Inside a robot's elbow a small servo motor drives the forearm's roll axis by a toothed belt, and this part holds the motor and lets the belt be tensioned by 1 mm each way. Seen from the motor's axis, the roll axis is 40.6 mm above, and leads run along it within a radius of 8.4 mm that must stay free; the elbow has two faced pads with M4 threads 27.5 mm to each side and 11 mm below, and its floor is 22 mm below. The motor has a 30 mm pilot and two clearance holes for M3 on a 46 mm circle at 45°, a pillar with an M4 stud, to which the leads are tied, must stand 27.1 mm above the motor's axis, the belt pulls with about 50 N, and we build 200 a year.

Everything here lies in one plane, so a flat plate will do: 3 mm S235, cut by laser, tapped and zinc plated.

Steel suits the threads. The motor's screws come through its flange into the plate, and 3 mm gives M3 six turns and the pillar's M4 about four. No nuts are needed in a space that hands hardly reach.

The foot is 69 mm wide to reach both pads. Above it the plate narrows to 41 mm, about the width of the motor, and then tapers to a tongue that carries the pillar. The tongue ends 31.1 mm above the motor's axis, 9.5 mm from the roll axis at mid-travel. With the motor 1 mm up that is 8.5 mm, which clears the leads by only 0.1 mm. The screws' play in the slots would let it rise 0.25 mm more, into the leads' room, so the motor must not be clamped hard against that end.

Two upright slots, 4.5 mm wide and 6.5 mm long, give the ±1 mm of travel toward and away from the roll axis. The pilot hole is 30.2 mm, so it centres the motor while the M3 screws clamp it.

The part in CadQuery (millimetres):

```python
"""J4 motor plate. The origin is on the motor's axis; y points up to the roll axis, and z away from the motor."""

import cadquery as cq

CLEAR = {2.5: 2.9, 3: 3.4, 4: 4.5, 5: 5.5, 6: 6.6, 8: 9}

MOTOR_PILOT = 30
MOTOR_PCD = 46
MOTOR_SCREW = 3
MOTOR_SCREWS = 2
J4_CENTRES = 40.6
SMALL_PLATE_T = 3
TAKE_UP = 1  # each way, in the slots of a motor plate

J4_PILLAR = 13.5
PILLAR_SCREW = 4
PLATE_SCREW = 4
J4_PLATE_BOLTS = [(-27.5, -11), (27.5, -11)]

# corners of the right half (x, y, radius), anticlockwise
RIGHT_HALF = [(34.5, -20, 5), (34.5, -4, 5), (20.5, -4, 3), (20.5, 20.5, 4), (7, 31.1, 3)]
J4_PLATE = RIGHT_HALF + [(-x, y, r) for x, y, r in reversed(RIGHT_HALF)]

sheet = cq.Workplane("XY").polyline([(x, y) for x, y, r in J4_PLATE]).close().extrude(SMALL_PLATE_T)
for x, y, r in J4_PLATE:
    sheet = sheet.edges(cq.selectors.NearestToPointSelector((x, y, SMALL_PLATE_T / 2))).fillet(r)

slot_width = CLEAR[PLATE_SCREW]

result = (
    sheet.faces(">Z")
    .workplane(origin=(0, 0, SMALL_PLATE_T))
    # motor pilot
    .hole(MOTOR_PILOT + 0.2)
    # slots for the plate's bolts
    .pushPoints(J4_PLATE_BOLTS)
    .slot2D(2 * TAKE_UP + slot_width, slot_width, 90)
    .cutThruAll()
    # tapped holes for the motor and the pillar
    .polarArray(MOTOR_PCD / 2, 45, 360, MOTOR_SCREWS)
    .hole(MOTOR_SCREW)
    .pushPoints([(0, J4_CENTRES - J4_PILLAR)])
    .hole(PILLAR_SCREW)
)
```
